Design the fixed foot of a small outrunner motor. It holds two bearings and the stator and bolts to a plastic arm. Heights are from the mounting face.

The bearings are 4 mm outside and 2 mm wide. The lower one starts at 0.1 mm and the upper one ends at 5.8 mm; both must share one axis with the 1.49 mm shaft. The stator has a 4.86 mm bore, stands from 2.5 to 5.5 mm and is bonded on. Its coils reach down to 1.9 mm, and the three wire tails that run from them to the leads cross the foot at 1.7 mm.

Three M1.4 x 0.3 screws, one of them opposite the leads, come from below on a 6.6 mm circle and reach 1.5 mm in. Three soldered leads, each 1 mm thick in its sleeve and 1.05 mm apart, leave to one side between radii of 5.9 and 10.9 mm and need support. The rotor turns above them, from 2.2 mm up, out to a radius of 6.8 mm.

Torque is 4.3 mN m, thrust 0.6 N. We need 80,000 a year.

The two bearings must line up, so both seats are turned in one chucking, the far one with a back-boring tool, in 6061-T6 for low mass. They are 3.99 mm, a 0.01 mm press. Between them the bore steps down to 3.3 mm, which gives each outer ring a stop.

The tube is 4.8 mm outside and leaves 0.03 mm all round for the stator's adhesive. A 5.1 mm shoulder at 2.5 mm sets the stator's height.

The flange is 10.4 mm across and 1.5 mm thick, which gives the screws five turns of thread and stays 0.4 mm under the coils and 0.2 mm under their tails. It is milled to its outline, with a 3.2 mm wide tab for the leads. The tab is only 0.9 mm thick, so the joints on it end at 1.9 mm. At the flange's full thickness they would reach 2.5 mm and touch the rotor.

The model, in CadQuery:

```python
"""Motor base."""

import cadquery as cq

MOTOR_PCD = 6.6
MOTOR_SCREW = 1.4
BASE_D, BASE_T, TAB_W, TAB_T, TAB_END, BASE_FILLET = 10.4, 1.5, 3.2, 0.9, 10.9, 1.6
TUBE_D, TUBE_TOP, SEAT_D, STEP_BORE = 4.8, 5.8, 5.1, 3.3
BEARING = (1.5, 4, 2)  # 681XZZ
BEARING_SEAT = BEARING[1] - 0.01
SEAT_CHAMFER = 0.15
BEARING_Z = (0.1, TUBE_TOP - BEARING[2])
STATOR_Z = 2.5


def turned(outline):
    """A body of revolution about z from its (radius, height) outline."""
    return cq.Workplane("XZ").polyline(outline).close().revolve(360, (0, 0), (0, 1))


def base_flange():
    """Round, with a tab that carries the leads."""
    tab = cq.Workplane("XY").box(TAB_END + 1, TAB_W, TAB_T, centered=(False, True, False))
    return (
        cq.Workplane("XY")
        .circle(BASE_D / 2)
        .extrude(TAB_T)
        .union(tab)
        .edges("|Z")
        .edges("<X")
        .fillet(BASE_FILLET)
        .intersect(cq.Workplane("XY").circle(TAB_END).extrude(TAB_T))
    )


def base_holes():
    return (
        cq.Workplane("XY")
        .polarArray(MOTOR_PCD / 2, 60, 360, 3)
        .circle(MOTOR_SCREW / 2)
        .extrude(BASE_T)
    )


bore, step, c = BEARING_SEAT / 2, STEP_BORE / 2, SEAT_CHAMFER
seat = BEARING_Z[0] + BEARING[2]
base = (
    base_flange()
    .union(cq.Workplane("XY").circle(BASE_D / 2).extrude(BASE_T))
    .union(turned([(0, BASE_T), (SEAT_D / 2, BASE_T), (SEAT_D / 2, STATOR_Z), (TUBE_D / 2, STATOR_Z), (TUBE_D / 2, TUBE_TOP), (0, TUBE_TOP)]))
    .cut(turned([(0, 0), (bore + c, 0), (bore, c), (bore, seat), (step, seat), (step, BEARING_Z[1]), (bore, BEARING_Z[1]), (bore, TUBE_TOP - c), (bore + c, TUBE_TOP), (0, TUBE_TOP)]))
    .cut(base_holes())
)

result = base
```
